- Ties together the two left legs of a drone's landing gear and carries one end of a cross bar that joins both sides.
- Datum: midway between the leg axes, which are 216 mm apart.
- At each leg a tee with a 25 mm bore takes the brace's end, from 14 to 42 mm from the leg's axis. An M4 bolt crosses it 25 mm from that axis, rising 18° from level toward the outboard side.
- The bar's tee grips 44 mm of the brace, centred 25 mm behind the datum, with an upright M4 bolt through its middle.
- In a hard landing the bar pulls with 130 N, and sideways drift twists the brace by up to 12 N m between the middle bolt and the end ones.
- Wet, muddy use. 100 a year.

Twist is what sizes this tube, not the pull. 130 N at the bar's tee makes under 7 N m of bending, about 9 MPa. But 12 N m of torque has to pass through one 4 mm bolt at the middle: some 520 N on each wall of the tube. In a 1 mm wall that presses with 130 MPa, and repeated landings could work the hole oval. With 2 mm it is 65 MPa, so I take 25 x 2 mm drawn 6061.

It is sawn to 188 mm, which brings each end to its seat 14 mm from the leg's axis. The bolt holes are 4.3 mm: one 11 mm from each end and one 69 mm from the rear end.

The end holes lie 72° round the tube from the middle one, because the legs lean and the bar does not. A drilling jig sets that angle, as an error there would twist the gear when it is bolted up.

The part in CadQuery (millimetres):

```python
"""Left brace. Origin on the tube's axis at its rear end: z runs forward, x outboard and y up. The datum midway between the legs is at z = 94."""

import math
import cadquery as cq


def sin(degrees):
    return math.sin(math.radians(degrees))


def cos(degrees):
    return math.cos(math.radians(degrees))


def polar(radius, degrees):
    return radius * cos(degrees), radius * sin(degrees)


GEAR_D = 25
SPLAY = 18
LEG_X = 108
BRACE_WALL, TEE_PIN_HOLE = 2, 4.3  # the braces take the gear's sideways sway through the tees' M4 bolts
BAR_X = -25
TEE_SEAT = 14
BRACE_L = 2 * (LEG_X - TEE_SEAT)
TEE_PIN = 25
Y = cq.Vector(0, 1, 0)


def bore(d, z, way):
    plane = cq.Plane(origin=(0, 0, z), xDir=(0, 0, 1), normal=way)
    return cq.Workplane(plane).circle(d / 2).extrude(GEAR_D, both=True)


def tube(d, wall, length):
    return cq.Workplane("XY").circle(d / 2).circle(d / 2 - wall).extrude(length)


LEFT_BRACE_HOLES = [
    (BRACE_L / 2 + BAR_X, Y),
    *[(BRACE_L / 2 + s * (LEG_X - TEE_PIN), cq.Vector(*polar(1, SPLAY))) for s in (-1, 1)],
]

result = tube(GEAR_D, BRACE_WALL, BRACE_L)
for z, way in LEFT_BRACE_HOLES:
    result = result.cut(bore(TEE_PIN_HOLE, z, way))
```
